This is a hinge pin in the wheel suspension of an outdoor robot; 480 are needed a year. It joins a rocker to two upright plates that carry the steering housing. From the middle of the pin, the plates lie between 54 and 66 mm on each side, with 10 mm holes. Just inside them sit the rocker's PTFE-lined bushes, 10 mm in bore, from 42 to 54 mm. Over a kerb, with the wheel pushed sideways, the rocker loads the pin through both bushes with up to 5.8 kN on a lower pin and 4.6 kN on an upper one, where a damper also presses on the middle with 1.1 kN at right angles. The bushes swing about 12° one way and 8° the other, in rain and grit, and the pin must come out for service.

On an upper pin the rocker's 4.6 kN passes from bushes to plates over 12 mm on each side, 28 N m. The damper's 1.1 kN at mid-span adds 1,100 × 120 / 4 = 33 N m at right angles. Together that is 43 N m, or about 440 MPa on a 9.96 mm shank. Soft 303 stainless would yield, so I turn the pin from tempered 420 bar. Its shank is induction-hardened and ground, because the lined bushes need a hard, smooth surface that doesn't rust.

The shank's 9.96 mm leaves 0.04 mm of play in the 10 mm holes, so it slides in by hand. A 14 mm head stops it on one side and an 8 mm groove takes a standard E-clip on the other, so it comes out without a press. Head and groove are 133 mm apart over plates that measure 132, which leaves room for their tolerances.

CAD program (build123d, mm):

```python
"""Knuckle pin."""

from build123d import *

PIN_D = 10
PIN_PLAY = 0.04
CAN_FLAT = 54
BRACKET_T = 12


def outline(corners, radius=0, plane=Plane.XY):
    """A sketch through corners, which radius rounds."""
    area = sum(a[0] * b[1] - a[1] * b[0] for a, b in zip(corners, [*corners[1:], corners[0]]))
    with BuildSketch(plane) as sketch:
        Polygon(*(corners if area > 0 else corners[::-1]), align=None)
        if radius:
            fillet(sketch.vertices(), radius)
    return sketch.sketch


def turn(section, mode=Mode.ADD):
    """Revolves a half section of (radius, z) about z."""
    revolve(outline(section, plane=Plane.XZ), Axis.Z, mode=mode)


def pin_section(grip):
    """A headed pin with the groove of a DIN 6799 8 clip."""
    r, end = (PIN_D - PIN_PLAY) / 2, grip / 2
    return [(0, -end - 3), (6.5, -end - 3), (7, -end - 2.5), (7, -end), (r, -end), (r, end), (4, end), (4, end + 1.05), (r, end + 1.05), (r, end + 3), (r - 0.8, end + 3.8), (1.5, end + 3.8), (0, end + 1.2)]


KNUCKLE_GRIP = 2 * (CAN_FLAT + BRACKET_T) + 1
grip = KNUCKLE_GRIP

with BuildPart() as pin:
    turn(pin_section(grip))

result = pin.part
```
